Last shaft before the turning flange of a robot's wrist: a bevel gear drives it, and it drives a ring gear. Distances run along it from the point where the bevel axes cross.

- Bevel gear: 12 mm bore, from 14.5 to 32 mm, 4 × 16 mm key. It is already in the housing, and the shaft must slide into it. It is clamped from its small end by an M5 screw.
- A 3 mm spacer follows it.
- Needle bearing: inner ring 12 mm bore, 35 to 48 mm.
- Ring gear: module 1, 85 teeth, 20°, axis 51 mm away, teeth from 51 to 62 mm. Its teeth and the shaft's are each cut 0.025 mm thin, which leaves 0.05 mm of play; at assembly its bearing is shifted toward or away from the shaft until the tightest place of a turn has 0.02 mm.
- Ball bearing: 8 mm bore, 63 to 70 mm.
- Torque: 6 N m rated, 10 N m peak, reversing, up to 460 rpm, in grease.
- Play at the ring gear shows directly in the weld path.
- 200 a year.

With 51 mm between axes and 85 teeth opposite, module 1 leaves 17 teeth. Their root circle is 14.5 mm. A loose pinion on a 12 mm shaft would need a keyway reaching 7.8 mm from the axis, past the 7.25 mm root, so the teeth are cut in the shaft itself.

It is turned from 42CrMo4 bar, then keyed, hobbed and hardened at the teeth. The bearing seats are ground afterwards, true to the teeth, because run-out would come back as uneven play.

The needle bearing's ring is pressed on at 12.01 mm against a 14 mm collar, the ball bearing at 8.005 mm against an 11 mm one. Ahead of the needle seat the shaft drops to 11.99 mm with a tapered tip, so it slides into the waiting bevel gear.

At peak the key sees 10 / 0.006 = 1.7 kN over 12 × 1.5 mm, or 93 MPa. An M5 thread 12 mm deep in the end takes the clamping screw.

The part in CadQuery (millimetres):

```python
"""J6 pinion shaft."""

import math
import cadquery as cq

GRIP = 0.01
LEAD_IN = 0.5
BACKLASH = 0.025
PITCH = {3: 0.5, 4: 0.7, 5: 0.8, 6: 1, 8: 1.25, 10: 1.5, 12: 1.75, 16: 2, 20: 2.5}
SPUR_MODULE = 1
SHAFT, KEY, J6_KEY_LONG, KEY_SEAT = 12, 4, 16, 2.5  # DIN 6885
SPACER_LONG = 3
J6_PINION = 17
TILT_FACE = 63
MITRE_FRONT = 14.5
MITRE_BACK = 32
J6_GEAR_X = 51
BEARINGS = {"608": (8, 22, 7), "NA4901": (12, 24, 13)}


def polar(r, angle):
    return r * math.cos(math.radians(angle)), r * math.sin(math.radians(angle))


def turned(profile):
    """A revolve of corners (diameter, z)."""
    return cq.Workplane("XZ").polyline([(d / 2, z) for d, z in profile]).close().revolve(360, (0, 0), (0, 1))


def half_tooth(module, teeth, r, backlash):
    """Half the angle of an involute tooth of 20 degrees, at the radius r."""
    pitch, angle = module * teeth / 2, math.radians(20)
    a = math.acos(min(pitch * math.cos(angle) / r, 1))
    return math.degrees((math.pi / 2 - backlash) * module / 2 / pitch + math.tan(angle) - angle - math.tan(a) + a)


def hobbed(blank, module, teeth, z0, z1, backlash=BACKLASH):
    """Cuts the teeth into a blank; one tooth stands on +X."""
    pitch = module * teeth / 2
    base, root, past = pitch * math.cos(math.radians(20)), pitch - 1.25 * module, pitch + 1.1 * module
    step = 360 / teeth
    radii = (root, base, (base + past) / 2, past)
    gaps = cq.Workplane("XY", origin=(0, 0, z0))
    for k in range(teeth):
        a, b = [
            [polar(r, tooth * step + s * half_tooth(module, teeth, r, backlash)) for r in radii]
            for tooth, s in ((k, 1), (k + 1, -1))
        ]
        gaps = (
            gaps.moveTo(*a[0])
            .lineTo(*a[1])
            .threePointArc(a[2], a[3])
            .threePointArc(polar(past, (k + 0.5) * step), b[3])
            .threePointArc(b[2], b[1])
            .lineTo(*b[0])
            .close()
        )
    return blank.cut(gaps.extrude(z1 - z0))


def end_thread(z, d=5, depth=12):
    """For the screw that clamps gear, spacers and inner rings against a shaft's shoulder."""
    pilot, deep = d - PITCH[d], depth + 2 * PITCH[d]
    tip = deep + pilot / 2 * math.tan(math.radians(20))
    return turned([(0, z), (d, z), (d, z + depth), (pilot, z + depth), (pilot, z + deep), (0, z + tip)])


J6_SHAFT_BEARING = MITRE_BACK + SPACER_LONG
SHAFT_START = MITRE_FRONT + 0.2
MITRE_KEY = MITRE_BACK - J6_KEY_LONG / 2 - 0.2
EDGE = 0.3
SHOULDER = J6_SHAFT_BEARING + BEARINGS["NA4901"][2]
GEAR_END = TILT_FACE - 1
TIP = SPUR_MODULE * (J6_PINION + 2)
JOURNAL = BEARINGS["608"][0] + GRIP / 2
SHAFT_END = TILT_FACE + BEARINGS["608"][2]
J6_PINION_SHAFT = [
    (0, SHAFT_START),
    (SHAFT - 1, SHAFT_START),
    (SHAFT - GRIP, SHAFT_START + LEAD_IN),
    (SHAFT - GRIP, MITRE_BACK + 1),
    (SHAFT + GRIP, MITRE_BACK + 2),
    (SHAFT + GRIP, SHOULDER),
    (14 - 2 * EDGE, SHOULDER),
    (14, SHOULDER + EDGE),
    (14, J6_GEAR_X),
    (TIP - 2 * EDGE, J6_GEAR_X),
    (TIP, J6_GEAR_X + EDGE),
    (TIP, GEAR_END - EDGE),
    (TIP - 2 * EDGE, GEAR_END),
    (11, GEAR_END),
    (11, TILT_FACE - EDGE),
    (11 - 2 * EDGE, TILT_FACE),
    (JOURNAL, TILT_FACE),
    (JOURNAL, SHAFT_END - EDGE),
    (JOURNAL - 2 * EDGE, SHAFT_END),
    (0, SHAFT_END),
]

key_seat = (
    cq.Workplane("YZ", origin=(SHAFT / 2 + 0.2, 0, MITRE_KEY))
    .slot2D(J6_KEY_LONG, KEY - 2 * GRIP, 90)
    .extrude(-(KEY_SEAT + 0.2))
)

shaft = turned(J6_PINION_SHAFT).cut(key_seat).cut(end_thread(SHAFT_START))
shaft = hobbed(shaft, SPUR_MODULE, J6_PINION, J6_GEAR_X, GEAR_END)

result = shaft
```
